A music box drum needs a rear end that turns it forward but lets it slip when the handle is turned back. z=0 is the cap's face toward the shell, z positive to the rear.

- Shell: brass, 12.4 mm outside, 0.6 mm wall, ending at z=0.9. Its slightly open seam must be held shut. A notch 1.6 mm wide and 2 mm deep straddles it.
- Pivot: fixed 2 mm steel pin, entering from the rear and ending at z=−1.1.
- Driver: turns on the same pin. Its 4.6 mm hub ends at z=2.14. Two opposite springy pawls lie between z=2.5 and 3.8; their tips reach 6.9 mm radius, their backs 6.4 mm. They push with up to 170 N mm.
- Room: 9 mm radius; rear limit z=4.1; outside the shell, front limit z=−1.9.

500,000 a year, lightly greased.

Bearing, ratchet and shell seat in one piece point to moulded acetal, which slides well on the steel pin.

The ratchet is a ring of ten inward teeth, open to the rear so that it leaves the mould straight. An even number lets both opposite pawls engage together. Valleys lie at 7.0 mm radius and crests at 6.6 mm: the pawl tips hook 0.3 mm behind the steep faces, while their backs run 0.2 mm clear. Backward, the tips ride up the sloping sides. A chamfer at the mouth leads the pawls in.

The bore is 2.05 mm and goes 1 mm deeper than the pin, so the pin's length is not critical. On the shell side, a lip with 0.1 mm interference closes the seam, and a 1.5 mm key fills the notch and carries the torque. Its tapered nose finds the notch before the lip grips. Four lobes, 17 mm across, stand on the rim.

CAD program (CadQuery, mm):

```python
"""Drive cap."""

from math import cos, radians, sin, tan
import cadquery as cq

DRAFT = 1
RATCHET_TEETH, RATCHET_R, RATCHET_H, RATCHET_Y = 10, 7, 0.4, 27.2
SHELL_D = 12.4
SHELL_T = 0.6
DRIVE_Y, STEP_D, STEP_L, DRIVE_D, DRIVE_REAR = 25.1, 14.6, 1.6, 16, 28.9
LOBE_D, LOBE_L = 17, 1.2  # four lobes round the ratchet, one with the cap
GROOVE, LEAD_IN, SPIGOT_L, CAP_WALL, KEY_W, KEY_L = 0.9, 0.3, 3, 1.2, 1.6, 2
CAP_GRIP = 0.1
PLAY = 0.05
AXLE_D = 2
AXLE_Y = 24
AXLE_ROOM = 1
SEAM_ANGLE = 113
SLOPE = tan(radians(DRAFT))


def polar(radius, angle):
    return radius * cos(radians(angle)), radius * sin(radians(angle))


def rounded(*corners):
    """A polygon from corners (x, y) or (x, y, radius)."""
    outline = cq.Sketch().polygon([corner[:2] for corner in (*corners, corners[0])])
    for x, y, radius in [corner for corner in corners if len(corner) == 3]:
        outline = outline.reset().vertices(cq.selectors.NearestToPointSelector((x, y, 0))).fillet(radius)
    return outline.reset()


def spigot(face, way, floor):
    """Section of a cap: a lip that draws the shell's seam shut, its groove, a tapered spigot that only guides, and its hollow."""
    lip, r, bottom, tip = (SHELL_D - CAP_GRIP) / 2, SHELL_D / 2 - SHELL_T, face - way * GROOVE, face + way * SPIGOT_L
    return [(lip + 0.2, face), (lip, face - way * LEAD_IN), (lip, bottom), (r, bottom), (r - SPIGOT_L * SLOPE, tip - way * 0.8),
            (r - 0.3, tip), (r - CAP_WALL + 0.1, tip), (r - CAP_WALL, floor, 0.4)]


rear, floor, bottom = DRIVE_REAR - DRIVE_Y, RATCHET_Y - DRIVE_Y, AXLE_Y - AXLE_ROOM - DRIVE_Y
bore, step = (AXLE_D + PLAY) / 2, 360 / RATCHET_TEETH
section = rounded((0, bottom), (bore, bottom), (bore, floor - LEAD_IN), (bore + LEAD_IN, floor), (bore + LEAD_IN, rear),
                  (DRIVE_D / 2, rear), (DRIVE_D / 2, STEP_L, 0.2), (STEP_D / 2, STEP_L, 0.2), (STEP_D / 2, 0, 0.3),
                  *spigot(0, -1, floor - 1.4), (bore + CAP_WALL + 0.1, floor - 1.4, 0.4),
                  (bore + CAP_WALL, bottom - 1, 0.4), (0, bottom - 1))
cap = cq.Workplane("XZ").placeSketch(section).revolve(360, (0, 0, 0), (0, 1, 0))

lobes = cq.Sketch().circle(LOBE_D / 2).rect(DRIVE_D - 0.2, DRIVE_D - 0.2, angle=45 - SEAM_ANGLE, mode="i")
cap = cap.union(cq.Workplane("XY", origin=(0, 0, rear)).placeSketch(lobes).extrude(-LOBE_L))

# the key's tapered nose finds the shell's notch before the lip grips
key_base = (KEY_W - 0.1) / 2
key_tip = key_base - (KEY_L - 0.1) / tan(radians(80))
key = (
    cq.Workplane("YZ", origin=(SHELL_D / 2, 0, GROOVE))
    .polyline([(-key_base, 0), (-key_tip, 0.1 - KEY_L), (key_tip, 0.1 - KEY_L), (key_base, 0)])
    .close()
    .extrude(-2 * SHELL_T)
)
cap = cap.union(key)

# ratchet, with a lead-in for the pawls
ratchet = cq.Workplane("XY", origin=(0, 0, floor)).moveTo(RATCHET_R, 0)
for k in range(RATCHET_TEETH):
    ratchet = (
        ratchet.lineTo(*polar(RATCHET_R - RATCHET_H, k * step))
        .radiusArc(polar(RATCHET_R, (k + 1) * step), -RATCHET_R)
    )
cap = cap.cut(ratchet.close().extrude(rear))
cap = cap.cut(cq.Workplane(obj=cq.Solid.makeCone(RATCHET_R - 1.1, RATCHET_R + 0.9, 2, cq.Vector(0, 0, rear - 1))))

result = cap
```
